- Holds the inner end of a drone's carbon arm tube between two frame plates; two work together on each arm, 56 mm apart.
- Tube: 40 mm outside, 36 mm inside, drilled 6.1 mm through its wall for each dowel. Its axis is the datum.
- Plates: 2.5 mm thick, inner faces 25 mm above and below the axis. In each, over the block, there is a 6.1 mm dowel hole in line with the axis and an M4 clearance hole 25 mm to either side.
- Load: up to 1.7 kN along the tube at each plate, reversing between top and bottom. It must not depend on friction.
- Leads fill the tube, so nothing may stand in its bore.
- Dry, inside the body.
- 1,600 a year.

A closed ring can't loosen as a split clamp can, so the block is one piece of 6061, 60 × 50 × 12 mm, sawn from flat bar and milled. The 50 mm height fills the gap between the plates.

The 40.2 mm bore leaves 0.1 mm all round for epoxy, and 4.9 mm of metal above and below the tube. In the middle of each edge a 5.97 mm seat grips a 6 mm dowel and opens into the bore, so the dowel can reach into the tube's wall and pin tube, block and plate together. The dowel is 10 mm long and goes in 7 mm, level with the tube's bore; the other 3 mm pass through the plate. The seat doesn't stop it there, so it is pressed in to a 3 mm gauge. At 1.7 kN the dowel shears at 60 MPa and presses on the block at 58 MPa.

Two M4 threads an edge, 15 mm deep, hold the plates down. They stand 25 mm out, beside the tube, where there is depth for them.

The part in CadQuery (millimetres):

```python
"""Root block. The tube's axis is z here, and the plates lie at y = 25 and y = -25. Bonded to the stub tube, two to an arm. A dowel in each edge pins tube, block and plate together, and hands on the arm's 180 N m as 1.7 kN of shear."""

import cadquery as cq

PITCH = {3: 0.5, 4: 0.7, 5: 0.8, 6: 1.0, 8: 1.25}
TAP_DRILL = {3: 2.5, 4: 3.3, 5: 4.2, 6: 5.0, 8: 6.8}
LEAD_IN, EDGE_BREAK = 0.5, 0.3
PRESS = 0.03  # a hole that grips is reamed or bored so much under size
FRAME_GAP = 50
BLOCK_W, BLOCK_T, BLOCK_BOLT, BLOCK_THREAD = 60, 12, 25, 15
DOWEL_D = 6
DOWEL_L = 10
SOCKET_BORE = 40.2


def blind_thread(places, d, depth):
    """A thread, and the tap drill's hole three pitches deeper."""
    return places.cboreHole(TAP_DRILL[d], d, depth, depth + 3 * PITCH[d])


part = (
    cq.Workplane("XY")
    .rect(BLOCK_W, FRAME_GAP)
    .circle(SOCKET_BORE / 2)
    .extrude(BLOCK_T / 2, both=True)
    .faces(">Z")
    .edges("%CIRCLE")
    .chamfer(LEAD_IN)
)
for edge in (">Y", "<Y"):
    places = part.faces(edge).workplane(origin=(0, 0, 0)).pushPoints(
        [(side * BLOCK_BOLT, 0) for side in (1, -1)]
    )
    part = blind_thread(places, 4, BLOCK_THREAD)
    part = (
        part.faces(edge)
        .workplane(origin=(0, 0, 0))
        .pushPoints([(0, 0)])
        .cskHole(DOWEL_D - PRESS, DOWEL_D + 2 * EDGE_BREAK, 90, DOWEL_L)
    )

result = part
```
